Spans a robot's equipment tray and carries the hose swivel. Datum: swivel axis and tray floor; y runs across.

- Tray walls: inner faces at y ±210, top edge at z 60, M6 clearance holes at x ±76, z 46.
- Swivel foot: 54 mm across, four M6 on a 42 mm circle, a cable 14 mm off axis at +x. Hose moment 66 N m, any direction.
- Water fittings hang 155 mm below the swivel foot, from a 16 mm neck on the axis.
- On top: receiver, 30 mm high, M4 at x ±28, y 80.
- From below: switch with a 20 mm neck at y -93, M4 at x ±17; socket bracket, M4 at x 35, y -40 and -56.
- Cover underside: z 208 to y 122, falling to 159 at y 185.
- Battery lifts out beyond x 112. A box reaches z 128 within y ±128.
- Two hands lift the 14 kg tray by it.
- 150 a year.

Two neighbours fix the height. Fittings 155 mm long must hang clear of the floor, and a 30 mm receiver must fit under the cover at 208. A top face at 173 leaves 18 mm below and 5 mm above.

One blank of 6 mm 5052-H32 is cut by laser, folded four times and anodised, so there is no weld to distort the swivel's seat. The top is 90 mm wide. The sides slope down under the cover and widen to legs of 200 mm, which reach the bolts and stay short of the battery.

With the hose arm pointing across, its moment puts 66 / 0.42 = 157 N on each leg, up or down. At the edge of the swivel foot, 157 × 183 mm / 540 mm³ gives 53 MPa. Through the switch hole it is 51 MPa.

With the arm along x the moment twists the top instead, 33 N m to each side. The worst place is the switch hole, where a strip of 25.7 mm is left outside each screw: 33 000 / (2 × 0.28 × 25.7 × 6²) gives 64 MPa of shear, equivalent to 110 MPa in tension. 5052-H32 yields at 160 MPa, so it holds.

Each slope has a 136 × 28 mm slot as a hand grip, from x -48 to 88. The battery, 5.6 kg at x 178, brings the centre of mass of the full 14 kg to about x 60. Slots of 96 mm, centred on the swivel, end at x 48, 12 mm short of it, and the tray tips towards the battery. In the longer slots a hand at the battery end spans x -8 to 88, with the centre of mass inside its grip. With the battery out, the other 8.4 kg balance at about x -19, also within the slots. The slopes reach their full 200 mm above the slots, so strips of 52 and 12 mm are left beside each slot, where the twist gives 33 000 / ((0.31 × 52 + 0.25 × 12) × 6²) = 48 MPa of shear, less than at the switch hole. The legs have 8.7 mm holes for press-in M6 nuts, so the bolts go in from outside the tray.

The model, in CadQuery:

```python
"""Bridge.

The origin is on the swivel axis in the top face, 173 above the tray floor.
BRIDGE_TOP, BRIDGE_KNEE, BRIDGE_LOW and the 88 of the bolts are heights above the ground, which is 42 below that floor.
"""

from math import atan2, hypot, tan
import cadquery as cq

BOTH = (-1, 1)
CLEAR = {3: 3.4, 4: 4.5, 5: 5.5, 6: 6.6, 8: 9}
CLINCH_HOLE = {4: 5.4, 5: 6.4, 6: 8.7}
TRAY_Y = 212
TRAY_T = 2
BRIDGE_T, BRIDGE_TOP, BRIDGE_KNEE, BRIDGE_LOW = 6, 215, 150, 72
BRIDGE_X, BRIDGE_Y, BRIDGE_LEG_X, BRIDGE_GRIP = 45, 120, 100, (28, 136, 8)
BRIDGE_GRIP_X = 20  # towards the battery, so that a hand spans the loaded tray's centre of mass
BRIDGE_BOLTS = [(a * 76, 88 - BRIDGE_TOP) for a in BOTH]
POWER_BRACKET_SCREWS = [(35, -40), (35, -56)]
SWITCH_Y = -93
SWITCH_NECK = 20
SWITCH_SCREWS = [(-17, SWITCH_Y), (17, SWITCH_Y)]
RECEIVER_Y = 80
RECEIVER_SCREWS = [(-28, RECEIVER_Y), (28, RECEIVER_Y)]
SPINDLE_BOLT_CIRCLE = 42
CABLE_WAY = (14, 0)
CABLE_SLOT = (16, 8)


def hood(half, radius):
    """A solid block under the (y, z) points and their mirror image, with rounded bends."""
    points = half + [(-y, z) for y, z in reversed(half)]
    return (
        cq.Workplane("YZ")
        .polyline(points)
        .close()
        .extrude(BRIDGE_LEG_X, both=True)
        .edges("|X and (not <Z)")
        .fillet(radius)
    )


leg_y = TRAY_Y - TRAY_T
run, fall = leg_y - BRIDGE_Y, BRIDGE_TOP - BRIDGE_KNEE
angle, slope_l = atan2(fall, run), hypot(fall, run)
low = BRIDGE_LOW - BRIDGE_TOP

# bent sheet at full width
outside = [(BRIDGE_Y, 0), (leg_y, -fall), (leg_y, low)]
inside = [
    (BRIDGE_Y - BRIDGE_T * tan(angle / 2), -BRIDGE_T),
    (leg_y - BRIDGE_T, -fall - BRIDGE_T * tan(atan2(run, fall) / 2)),
    (leg_y - BRIDGE_T, low),
]
bridge = hood(outside, 2 * BRIDGE_T).cut(hood(inside, BRIDGE_T))
bridge = bridge.edges("|Y").edges("<Z").fillet(3)

for s in BOTH:
    # the slope's y axis runs along -s * x
    slope = cq.Plane(origin=(0, s * BRIDGE_Y, 0), xDir=(0, s * run, -fall), normal=(0, s * fall, run))

    # narrow top, full width from 12 above the grip
    full = 0.64 * slope_l - BRIDGE_GRIP[0] / 2 - 12
    for side in BOTH:
        notch = (
            cq.Workplane(slope)
            .polyline([
                (-BRIDGE_Y, side * BRIDGE_X),
                (12, side * BRIDGE_X),
                (full, side * BRIDGE_LEG_X),
                (-BRIDGE_Y, side * BRIDGE_LEG_X),
            ])
            .close()
            .extrude(-BRIDGE_Y)
        )
        bridge = bridge.cut(notch)

    grip = cq.Sketch().rect(BRIDGE_GRIP[0], BRIDGE_GRIP[1]).vertices().fillet(BRIDGE_GRIP[2])
    bridge = bridge.cut(
        cq.Workplane(slope)
        .center(0.64 * slope_l, -s * BRIDGE_GRIP_X)
        .placeSketch(grip)
        .extrude(-BRIDGE_T)
    )

# bolts into the tray
bridge = bridge.cut(
    cq.Workplane("XZ").pushPoints(BRIDGE_BOLTS).circle(CLINCH_HOLE[6] / 2).extrude(TRAY_Y, both=True)
)

# holes in the top
top = cq.Workplane("XY")
bridge = bridge.cut(top.circle(18 / 2).extrude(-BRIDGE_T))  # for the filter's neck
bridge = bridge.cut(top.center(CABLE_WAY[0] - 4, 0).slot2D(*CABLE_SLOT).extrude(-BRIDGE_T))
bridge = bridge.cut(
    cq.Workplane("XY")
    .polarArray(SPINDLE_BOLT_CIRCLE / 2, 45, 360, 4)
    .circle(CLEAR[6] / 2)
    .extrude(-BRIDGE_T)
)
bridge = bridge.cut(
    cq.Workplane("XY").center(0, SWITCH_Y).circle((SWITCH_NECK + 0.5) / 2).extrude(-BRIDGE_T)
)
bridge = bridge.cut(
    cq.Workplane("XY")
    .pushPoints(SWITCH_SCREWS + RECEIVER_SCREWS + POWER_BRACKET_SCREWS)
    .circle(CLEAR[4] / 2)
    .extrude(-BRIDGE_T)
)

result = bridge
```
